Design a buoyancy block for the upper hull of a flooded underwater vehicle that dives to 1,500 m. Heights count from the hull's axis. The skin above has 156 mm inside radius. Cable plugs below reach up to 23 mm. Side rails, whose top edges lie at 50 mm, begin 136 mm out from the centre and can carry the block; cables may run along their inner faces. Along the crown lies a sensor bracket 40 mm wide, with its underside at 122 mm, and from it stud ends and a thin cable hang down to 96 mm. There are 52 mm of length between a frame and a rising cable. We fit 36 a year.

The block should take all the room that plugs, bracket and rails leave. It is epoxy syntactic foam of 385 kg/m³, which stands the depth, profiled from a slab 50 mm thick, so that 2 mm of the length stays free.

Its underside is flat at 30 mm, 7 mm over the plugs. The top follows the skin at 155.8 mm radius. Below the rails' top edges it is narrowed to 124 mm each side, which leaves a 12 mm lane for cables; above them it spreads out and rests on the rails.

The groove for the bracket is 44 mm wide, 2 mm clear on each side, and goes down to 85 mm, so the studs and cable have 11 mm to spare. Its lower corners have 11 mm radii for the cutter. What is left is about 1.2 litres, or 0.8 kg of lift.

The model, in CadQuery:

```python
"""Crown foam."""

import cadquery as cq

HULL_R = 162
SKIN = 6
FRAME_R = HULL_R - SKIN - 0.2
RAIL_H = 100
SENSOR_ARM = (40, 135, 12)
FOAM_CORNER = 11
FOAM_Z = 30
COLLAR_L = 92
CROWN_L = 50
CABLE_LANE_X = 124


def segment(z, groove):
    """What lies inside the skin above z, less a groove (width, floor) along the crown."""
    width, floor = groove
    above = cq.Workplane("XY", origin=(0, 0, z)).box(
        2 * HULL_R, 2 * COLLAR_L, HULL_R - z, centered=(True, True, False)
    )
    trough = (
        cq.Workplane("XY", origin=(0, 0, floor))
        .box(width, 2 * COLLAR_L, HULL_R - floor, centered=(True, True, False))
        .edges("|Y")
        .edges("<Z")
        .fillet(FOAM_CORNER)
    )
    return (
        cq.Workplane("XZ")
        .circle(FRAME_R)
        .extrude(CROWN_L / 2, both=True)
        .intersect(above)
        .cut(trough)
    )


def channel(slab, x0, x1, z0, z1):
    """Cuts a way with round corners along a slab."""
    way = (
        cq.Workplane("XZ")
        .center((x0 + x1) / 2, (z0 + z1) / 2)
        .rect(abs(x1 - x0), z1 - z0)
        .extrude(COLLAR_L, both=True)
        .edges("|Y")
        .fillet(FOAM_CORNER)
    )
    return slab.cut(way)


foam = segment(FOAM_Z, (SENSOR_ARM[0] + 4, 85))
for s in (1, -1):
    foam = channel(foam, s * CABLE_LANE_X, s * 2 * HULL_R, -RAIL_H / 2, RAIL_H / 2)

result = foam
```
